A worm wheel turns this shaft, and the shaft moves a rack that clamps a test cartridge. Axial positions count from the rack's mid-plane, positive toward the wheel.

- Steel rack: module 0.8, 20°, 10 mm wide, pitch line 6.8 mm from the axis. It carries 250 N, 450 N at peak.
- Worm wheel: bore 8 mm, from 19 to 32, with an M4 set screw at 28.5.
- Two ball bearings, 6 × 13 × 5 mm, fill −15 to −10 and 34 to 39. Their inner rings must sit tight.

The wheel and the rear bearing go on from the positive end. A stroke is 8 mm, about 67° of turn, twice per test, and the clamp then holds for over an hour. The place is dry and indoors. We build 700 a year.

Rack force times pitch radius gives the torque: 450 N × 6.8 mm = 3.1 N m at peak. A separate pinion would need its own key or pin for that, so I cut the teeth on the shaft itself.

The rack's pitch line asks for 17 teeth, 10 mm wide. One tooth then carries about 450 / (10 × 0.8 × 0.30) = 190 MPa, which C45 steel stands. The shaft is turned from both ends, hobbed, ground on both journals to k5 (6.001 to 6.006 mm), which turning alone doesn't reliably hold, and blackened against rust.

Diameters step down from the pinion so that everything slides on from its end: 10 mm up to the wheel, whose shoulder at 19 sets its place, then a 7.98 mm seat and a 6.006 mm journal that grips the bearing. In the wheel's seat the peak torque makes about 31 MPa of shear before the flat is counted. That flat, 0.5 mm deep and 6 mm long, gives the set screw a face to drive.

CAD program (CadQuery, mm):

```python
"""Pinion shaft."""

import math
import cadquery as cq

MODULE = 0.8
PINION_TEETH = 17
BACKLASH = 0.06
TOOTH_PITCH = math.pi * MODULE
WORM_U = 22
WHEEL_W = 6
WHEEL_BORE = 8
SHAFT_FROM = -15
SHAFT_TO = 39
BEARING_W = 5
RACK_W = 10


def gear(teeth, z0, width):
    """An involute gear of 20 degrees, standing on z0, with a tooth's middle on +x."""
    pitch, angle = MODULE * teeth / 2, math.radians(20)
    base, tip, root = pitch * math.cos(angle), pitch + MODULE, pitch - 1.25 * MODULE
    half = (TOOTH_PITCH / 2 - BACKLASH) / 2 / pitch + math.tan(angle) - angle
    radii = [base + (tip - base) * k / 5 for k in range(6)]
    flank = [(r, half - math.tan(math.acos(base / r)) + math.acos(base / r)) for r in radii]
    step = 2 * math.pi / teeth

    def at(r, a):
        return (r * math.cos(a), r * math.sin(a))

    wheel = cq.Workplane("XY", origin=(0, 0, z0)).moveTo(*at(root, -half))
    for k in range(teeth):
        mid = k * step
        wheel = (
            wheel.lineTo(*at(base, mid - half))
            .spline([at(r, mid - a) for r, a in flank])
            .threePointArc(at(tip, mid), at(tip, mid + flank[-1][1]))
            .spline([at(r, mid + a) for r, a in flank[::-1]])
            .lineTo(*at(root, mid + half))
            .threePointArc(at(root, mid + step / 2), at(root, mid + step - half))
        )
    return wheel.close().extrude(width)


BEARING_GRIP = 0.006
JOURNAL_R, SEAT_R = (6 + BEARING_GRIP) / 2, WHEEL_BORE / 2 - 0.01  # 686 bearings; the worm wheel's seat
WHEEL_FROM = WORM_U - WHEEL_W / 2
# (radius, z); the step at z = 0 lies inside the pinion
SHAFT_PROFILE = [(0, SHAFT_FROM), (JOURNAL_R - 0.3, SHAFT_FROM), (JOURNAL_R, SHAFT_FROM + 0.3), (JOURNAL_R, SHAFT_FROM + BEARING_W),
                 (4, SHAFT_FROM + BEARING_W), (4, 0), (5, 0),
                 (5, WHEEL_FROM), (SEAT_R, WHEEL_FROM), (SEAT_R, SHAFT_TO - BEARING_W - 0.3), (SEAT_R - 0.3, SHAFT_TO - BEARING_W),
                 (JOURNAL_R, SHAFT_TO - BEARING_W), (JOURNAL_R, SHAFT_TO - 0.3), (JOURNAL_R - 0.3, SHAFT_TO), (0, SHAFT_TO)]
SHAFT_FLAT = (3.5, WORM_U + 3.5, WORM_U + 9.5)  # from the axis; from, to

shaft = cq.Workplane("XZ").polyline(SHAFT_PROFILE).close().revolve(360, (0, 0, 0), (0, 1, 0))
shaft = shaft.union(gear(PINION_TEETH, -RACK_W / 2, RACK_W))

flat = cq.Workplane("XY", origin=(SHAFT_FLAT[0], 0, SHAFT_FLAT[1])).box(
    6 - SHAFT_FLAT[0], 8, SHAFT_FLAT[2] - SHAFT_FLAT[1], centered=(False, True, False)
)
result = shaft.cut(flat)
```
